Design the lower housing for a side brush's gears. Datum: the brush's upright axis, z from the floor, x toward the motor.

- **Brush gear:** acetal, 33.7 mm over the teeth, z = 23 to 27, with a 9.8 mm shoulder down to 22.5. Its 7.85 mm shaft passes down through the floor of the robot.
- **Cluster gear:** at x = 19.5, a wheel 30.7 mm over the teeth, z = 27.7 to 31.2, and under it a 12-tooth pinion, 3 mm in pitch radius, that drives the brush gear's 66 teeth at a 20° pressure angle; lower end at z = 22.9, on a 2 x 14 mm steel pin standing from z = 19.2.
- **Motor:** at x = 37.5, 32 mm across, on a lid that closes the housing at z = 32.1.
- **Chassis:** an 11.8 mm hole on the axis, z = 16 to 17.8. Screw posts for 2.6 screws end at z = 30.1, at (24, 21.4), (24, -21.4) and (-24, 0). Beside the hole, stay above z = 17.8.

The brush turns at 156 rpm with 0.02 N m, 0.06 in a jam, among dust and hair. 200,000 a year.

An open tray can hold the gears and also be the brush's lower bearing. PA6 runs well against the acetal shaft, so no bush is bought.

Seen from above it is pear-shaped, 19 mm in radius round the brush and 17.6 round the motor, with 1.6 mm walls. Inside, the large gear clears the wall by about 0.4 mm.

A collar 11.4 mm across reaches down through the chassis hole and centres the unit. Its bore is 8.1 mm. Only the lowest 2.8 mm is straight and carries the shaft; above that it widens for the mould core. The gear's shoulder runs on the tray's floor at z = 22.3.

The cluster's pin stands in a 2.05 mm blind seat, whose boss ends at z = 18, just above the chassis. In a jam the brush gear's teeth load it with 10.9 mN m / (3 mm x cos 20°) = 3.9 N. Three lugs, 2 mm thick, lie on the posts, and the screws that hold the lid pass through them too.

The part in CadQuery (millimetres):

```python
"""Brush case."""

from math import acos, cos, radians, sin, tan
import cadquery as cq

WALL = 2.0
THIN = 1.6
RIB = 1.2
DRAFT = 1.0
CLEAR = 2.9
PIN_SEAT = 2.05
PINION, FINE = 12, 0.5
BRUSH_TEETH = (60, 66)
BEARING_BORE = 8.0
DISH_Z = 16.0
IDLER_X = FINE * (PINION + BRUSH_TEETH[1]) / 2
BRUSH_MOTOR_X = IDLER_X + FINE * (PINION + BRUSH_TEETH[0]) / 2
BOX_Z = 20.5
BOX_TOP = 32.1
BOX_R = 19.0
BOX_END_R = 17.6
BOX_LUGS = [(24.0, 21.4), (24.0, -21.4), (-24.0, 0.0)]
IDLER_Z = 31.2
IDLER_PIN_Z = 19.2
COLLAR_D = 11.5


def slope(height, draft=DRAFT):
    return height * tan(radians(draft))


def level(z):
    return cq.Workplane("XY", origin=(0, 0, z))


def pear(z, r0, length, r1):
    """Two circles on the x axis and their tangents."""
    a = acos((r0 - r1) / length)
    x0, y0 = r0 * cos(a), r0 * sin(a)
    x1, y1 = r1 * cos(a), r1 * sin(a)
    return (
        level(z)
        .moveTo(x0, y0)
        .threePointArc((-r0, 0), (x0, -y0))
        .lineTo(length + x1, -y1)
        .threePointArc((length + r1, 0), (length + x1, y1))
        .close()
    )


def post(x, d, z0, z1):
    """Round posts or cores from their root z0 to their tip z1, where they are d across."""
    return level(z0).center(x, 0).circle(d / 2 + slope(abs(z1 - z0))).extrude(z1 - z0, taper=DRAFT)


def bore(x, d, z0, z1, lead):
    """Straight holes from their mouth z0 down to z1, with a lead-in there."""
    return (
        cq.Workplane("XZ")
        .polyline([(0, z0), (d / 2 + lead, z0), (d / 2, z0 - lead), (d / 2, z1), (0, z1)])
        .close()
        .revolve(360, (0, 0, 0), (0, 1, 0))
        .translate((x, 0, 0))
    )


def make_brush_case():
    floor = BOX_Z + 1.8
    lug_x, lug_y = BOX_LUGS[0]
    end_x = BOX_LUGS[2][0]

    case = pear(BOX_TOP, BOX_R, BRUSH_MOTOR_X, BOX_END_R).extrude(BOX_Z - BOX_TOP, taper=DRAFT)
    side_lugs = level(BOX_TOP).center(lug_x, 0).slot2D(2 * lug_y + 7, 7, 90).extrude(-WALL, taper=DRAFT)
    end_lug = level(BOX_TOP).center(end_x / 2, 0).slot2D(abs(end_x) + 7, 7).extrude(-WALL, taper=DRAFT)
    cavity = pear(BOX_TOP, BOX_R - THIN, BRUSH_MOTOR_X, BOX_END_R - THIN).extrude(floor - BOX_TOP, taper=DRAFT)

    return (
        case.union(side_lugs)
        .union(end_lug)
        .cut(cavity)
        .union(post(0, COLLAR_D - 0.1, BOX_Z, DISH_Z))
        .union(post(IDLER_X, 4.6, floor, IDLER_Z - 8.5))
        .union(post(IDLER_X, 4.8, BOX_Z, IDLER_PIN_Z - RIB))
        .cut(bore(0, BEARING_BORE + 0.1, floor, DISH_Z, 0.3))
        .cut(post(0, BEARING_BORE + 0.1, floor, DISH_Z + 2.8))
        .cut(bore(IDLER_X, PIN_SEAT, IDLER_Z - 8.5, IDLER_PIN_Z - 0.3, 0.2))
        .cut(level(BOX_TOP).pushPoints(BOX_LUGS).circle(CLEAR / 2).extrude(-WALL))
    )


result = make_brush_case()
```
